- Body of a dry-erase marker for children. It holds the ink and must not let it dry out. 200,000 a year.
- Ink reservoir: 11.5 mm across, 96 mm long, held lengthwise between end plug and nose.
- End plug, at the rear: shank 16.48 mm across, entering 7 mm, with a snap bead 0.3 mm high from 3.3 to 3.9 mm deep. Its flange is 19 mm across.
- Nose, at the front: shank 12.08 mm across near its barb and 12.0 mm at its collar, entering 7 mm, with a barb 0.3 mm high from 3.05 mm deep. Its collar, 13.6 mm across, rests on the barrel's end.
- Both shanks must seal and never come out. They are held to size or up to 0.17 mm over, never under.
- Cap: 21 mm across, bore 15.8 mm. Its mouth stops against the barrel 14 mm behind the front end. Two nubs, 3.5 mm inside the mouth, stand 15.26 mm apart and should click.
- Gripped in a small hand; solvent-based ink inside.

Polypropylene resists the ink and stretches enough for snap grooves to strip off a core, so the barrel is one injection moulding with a core pin held at both ends. The length adds up from the contents: 96 mm of reservoir and 7 mm each for plug and nose make 110 mm.

The outside tapers from 19 mm to about 16.5 mm over 96 mm, and the bore follows it, so the wall stays near 1.3 mm and the part draws. There a shoulder stops the cap, and a spigot 15.2 mm across carries on for 14 mm. A bead 0.2 mm high, 4 mm past the shoulder, catches the cap's nubs.

The seats are 16.4 and 12.0 mm at their inner ends, 0.08 mm under their shanks there; toward its mouth the front one narrows to 11.92 mm and grips by 0.1 mm. Their tolerance, 0.17 mm, runs only to the small side, because a loose one would let the ink dry. Behind the rear seat a 0.35 mm groove takes the plug's bead. The core leaves to the rear, so the seat strips over the groove's short 45° flank and stretches by 0.35 in 8.2 mm, about 4%, which polypropylene bears. The long ramp only runs the groove out into the bore. In front, a ledge 3 mm deep catches the nose's barb.

CAD program (CadQuery, mm):

```python
"""Marker barrel. The end plug's bead sits in a groove, ramped so that it strips off the core; the nose's barb springs out behind a ledge in the spigot."""

import math
import cadquery as cq

SNAP = 0.3
LEAD_IN = 0.3
BARREL_D, BARREL_LONG, BARREL_WALL, SPIGOT_D, SPIGOT_LONG = 19, 96, 1.3, 15.2, 14
SPIGOT_TAPER, CLICK_Z, CLICK_HIGH, CLICK_FLANK = 1, 4, 0.2, 15  # the bead that the cap clicks over, from the shoulder
CLICK_R = SPIGOT_D / 2 + CLICK_HIGH - CLICK_Z * math.tan(math.radians(SPIGOT_TAPER))
BARREL_TAPER, SPIGOT_BORE, SEAT_LONG, SEAT_DRAFT = 0.75, 12, 3, 0.04
BARREL_BORE, BARREL_END = BARREL_D - 2 * BARREL_WALL, BARREL_LONG + SPIGOT_LONG
PLUG_LONG = 7


def tan(degrees):
    return math.tan(math.radians(degrees))


less, slim = BARREL_LONG * tan(BARREL_TAPER), SPIGOT_LONG * tan(BARREL_TAPER)
bore, seat = BARREL_BORE / 2, SPIGOT_BORE / 2
ramp, crest = CLICK_HIGH / tan(CLICK_FLANK), BARREL_LONG + CLICK_Z
root, before, after, end = ((SPIGOT_D / 2 - (z - BARREL_LONG) * tan(SPIGOT_TAPER), z) for z in (BARREL_LONG, crest - ramp, crest + ramp, BARREL_END))
outside = [(BARREL_D / 2, 0), (BARREL_D / 2 - less, BARREL_LONG), root, before, (CLICK_R, crest), after, end]
groove = SNAP + 0.05
rear = [(bore + LEAD_IN, 0), (bore + SEAT_DRAFT, 2 * LEAD_IN), (bore, SEAT_LONG), (bore + groove, SEAT_LONG + groove), (bore, PLUG_LONG), (bore - less, BARREL_LONG - 3)]
front = [(seat + LEAD_IN, BARREL_END), (seat - SEAT_DRAFT, BARREL_END - 2 * LEAD_IN), (seat, BARREL_END - SEAT_LONG),
         (seat + groove, BARREL_END - SEAT_LONG), (seat + SNAP + slim, BARREL_LONG)]
barrel = (
    cq.Workplane("XZ")
    .polyline([*outside, *front, *reversed(rear)])
    .close()
    .revolve(360, (0, 0, 0), (0, 1, 0))
)

result = barrel
```
